A packed reserve parachute of 66 kg sits in a round bay in a capsule's wall. Please design the closed lower end of that bay.

It joins a welded aluminium collar with a 321 mm inside radius and a 341 mm outside radius. The collar's lower end is the datum. Below it we need at least 55 litres more room, with nothing sharp to catch the fabric. The parachute's risers pull on the collar, not on this part.

The bay is open to space while the cabin around it holds 0.1 MPa, so air presses on the outside. Launch adds 5 g. A firing socket with a 23.9 mm body is welded in at the centre of the floor. The joint to the collar must be airtight. Two a year.

A round, airtight cup at two a year is a job for spinning: one mandrel, and no seam but the one at the collar. Aluminium 5052 forms well, with annealing between stages, and welds to the collar.

The inside radius is 321 mm, flush with the collar's bore. A 55 mm straight wall runs into a 180 mm corner radius, which suits the spinning and leaves nothing for fabric to catch on. The depth of 235 mm gives about 64 litres.

The flat floor, 141 mm in radius, is the weak place under cabin pressure. At 8 mm thick it sees 23 MPa if its edge is held and 38 MPa if it is free; the corner lies between the two, so the tub needs a pressure test. A thinner sheet would lose strength with the square of its thickness.

Spinning hardly works the floor, so it stays annealed and may yield at 65 MPa. A 5 mm sheet would see 60 and 98 MPa: a free edge exceeds the yield point by half, and a held one leaves almost no margin. At 8 mm even a free edge stays below it by a factor of 1.7.

A 24 mm hole at the centre takes the socket. The socket's designer is asked for a body that reaches 8 mm into the floor: it then ends flush with the inside, and leaves no edge of the hole to catch fabric.

CAD program (CadQuery, mm):

```python
"""Reserve tub. The collar's lower end lies at z = -190; depths count from z = 0, so the floor's inside lies at z = -425."""

import math
import cadquery as cq

FACET = 2  # an arc's chords in degrees, unless told; the tub's corner has chords of 5
TUB_R = 321
TUB_T = 8  # at 5 the flat floor, which stays annealed, could yield under cabin pressure
TUB_CORNER = 180
RESERVE_DEPTH = 425
TUB_HOLE = 24
BAY_COLLAR_END = -190


def sin(a):
    return math.sin(math.radians(a))


def cos(a):
    return math.cos(math.radians(a))


def bow(r0, z0, radius, a0, a1, step=FACET):
    """Points (r, z) of a meridian's arc about (r0, z0); angle 0 is its lowest point."""
    n = max(1, round(abs(a1 - a0) / step))
    return [(r0 + radius * sin(a), z0 - radius * cos(a)) for a in (a0 + (a1 - a0) * k / n for k in range(n + 1))]


def shifted(line, t):
    """The line that runs t outside a meridian."""
    normals = [((b[1] - a[1]) / math.dist(a, b), (a[0] - b[0]) / math.dist(a, b)) for a, b in zip(line, line[1:])]
    out = []
    for p, m, n in zip(line, normals[:1] + normals, normals + normals[-1:]):
        k = t / (1 + m[0] * n[0] + m[1] * n[1])
        out.append((p[0] + k * (m[0] + n[0]) if p[0] else 0, p[1] + k * (m[1] + n[1])))
    return out


def walled(line, t):
    return line + shifted(line, t)[::-1]


def tub_line(depth, rim=BAY_COLLAR_END):
    return [(0, -depth)] + bow(TUB_R - TUB_CORNER, TUB_CORNER - depth, TUB_CORNER, 0, 90, 5) + [(TUB_R, rim)]


mandrel = tub_line(RESERVE_DEPTH)
t = TUB_T
hole = TUB_HOLE

drain = cq.Workplane("XY", origin=(0, 0, mandrel[0][1] + 1)).circle(hole / 2).extrude(-(t + 2))

result = (
    cq.Workplane("XZ")
    .polyline(walled(mandrel, t))
    .close()
    .revolve(360, (0, 0, 0), (0, 1, 0))
    .cut(drain)
)
```
